Design the front wall of an open-sided hood over a robot's computer. The datum is on the base plate's top, on the centreline, 1.5 mm ahead of the computer's port mouths. The ports span 26.3 mm to either side and reach 22.4 mm high; plugs enter them from the front, and supply and sensor leads pass over them at about 26 mm. The base plate has M3 threads 31 mm to either side and 8.5 mm ahead. A flat lid rests 45.5 mm up, and its M3 screws come down 32 mm to either side and 7 mm behind the datum. Ahead, a turntable's edge comes within 6 mm of the datum between 28 and 43 mm height. People will lift the 3.3 kg robot by the hood; with the arm ahead, its centre of mass lies close to this wall, which takes about the whole weight. Dry indoor use, 600 a year.

Plugs and leads need most of the lower wall open, while the load has to reach two screws near the sides. That makes an arch on two feet, cut by laser from 1.52 mm 5052-H32 and folded twice: feet forward, lid flange backward.

The arch is 53 mm wide up to the ports' height, which just clears them, and then narrows towards its top at 37.5 mm, with room for the leads. The wall's outer face stands 1.5 mm ahead of the datum and leaves about 4.5 mm to the turntable; the feet run out below it.

Lifting puts 3.3 × 9.81/2 = 16.2 N on each 9 mm wide foot. With 8.5 mm of lever the fold sees 16.2 × 8.5/(9 × 1.52²/6) = 40 MPa.

The 12 mm flange holds clinch nuts in 4.2 mm holes, so the lid can be screwed down from above with the hood closed.

The part in CadQuery (millimetres):

```python
"""Hood front."""

import math
import cadquery as cq

THIN = 1.52
M3_HOLE = 3.4
CLINCH_HOLE = 4.2
HOOD_W = 74
HOOD_H = 45.5
HOOD_FLANGE = 12
HOOD_SCREW_X = 32
HOOD_SCREW_IN = 7
HOOD_FRONT_FOOT_X = 31
HOOD_FOOT_OUT = 8.5


def both_sides(half):
    """The corners of a symmetric outline, from those with x > 0."""
    return [*half, *((-x, y) for x, y in reversed(half))]


def hood_section():
    """A hood wall from the side: its inner face at y = 0, the foot outward to -y, the lid's flange inward."""
    toe = -HOOD_FOOT_OUT - 4.5
    return (
        cq.Workplane("YZ")
        .moveTo(toe, 0)
        .lineTo(-2 * THIN, 0)
        .tangentArcPoint((0, 2 * THIN), relative=False)
        .lineTo(0, HOOD_H - 2 * THIN)
        .tangentArcPoint((THIN, HOOD_H - THIN), relative=False)
        .lineTo(HOOD_FLANGE, HOOD_H - THIN)
        .lineTo(HOOD_FLANGE, HOOD_H)
        .lineTo(THIN, HOOD_H)
        .tangentArcPoint((-THIN, HOOD_H - 2 * THIN), relative=False)
        .lineTo(-THIN, 2 * THIN)
        .tangentArcPoint((-2 * THIN, THIN), relative=False)
        .lineTo(toe, THIN)
        .close()
    )


foot = (HOOD_FRONT_FOOT_X - 4.5, HOOD_FRONT_FOOT_X + 4.5)

# the computer's ports face through the arch
arch = (
    cq.Workplane("XZ")
    .polyline(both_sides([(foot[0], -1), (foot[0], 27), (15, HOOD_H - 8)]))
    .close()
    .extrude(20, both=True)
    .edges(cq.selectors.BoxSelector((-HOOD_W, -1, 26), (HOOD_W, 1, 28)))
    .fillet(8)
    .edges("|Y and >Z")
    .fillet(5)
)

# the sides lean outward, with a radius of 5 at both bends
lean = math.atan2(HOOD_W / 2 - foot[1], HOOD_H - 5 - 22)
setback = 5 * math.tan(lean / 2)
dx, dz = setback * math.sin(lean), setback * math.cos(lean)
edge = (
    cq.Workplane("XZ")
    .moveTo(0, -1)
    .lineTo(foot[1], -1)
    .lineTo(foot[1], 22 - setback)
    .tangentArcPoint((foot[1] + dx, 22 + dz), relative=False)
    .lineTo(HOOD_W / 2 - dx, HOOD_H - 5 - dz)
    .tangentArcPoint((HOOD_W / 2, HOOD_H - 5 + setback), relative=False)
    .lineTo(HOOD_W / 2, HOOD_H + 1)
    .lineTo(0, HOOD_H + 1)
    .close()
    .extrude(20, both=True)
    .mirror("YZ", union=True)
)

wall = (
    hood_section()
    .extrude(HOOD_W / 2, both=True)
    .intersect(edge)
    .cut(arch)
    .edges("|Z and (<Y or >Y)")
    .fillet(2)
)
wall = (
    wall.copyWorkplane(cq.Workplane("XY", origin=(0, -HOOD_FOOT_OUT, 0)))
    .rarray(2 * HOOD_FRONT_FOOT_X, 1, 2, 1)
    .circle(M3_HOLE / 2)
    .cutBlind(THIN)
)
wall = (
    wall.copyWorkplane(cq.Workplane("XY", origin=(0, HOOD_SCREW_IN, HOOD_H)))
    .rarray(2 * HOOD_SCREW_X, 1, 2, 1)
    .circle(CLINCH_HOLE / 2)
    .cutBlind(-THIN)
)

result = wall
```
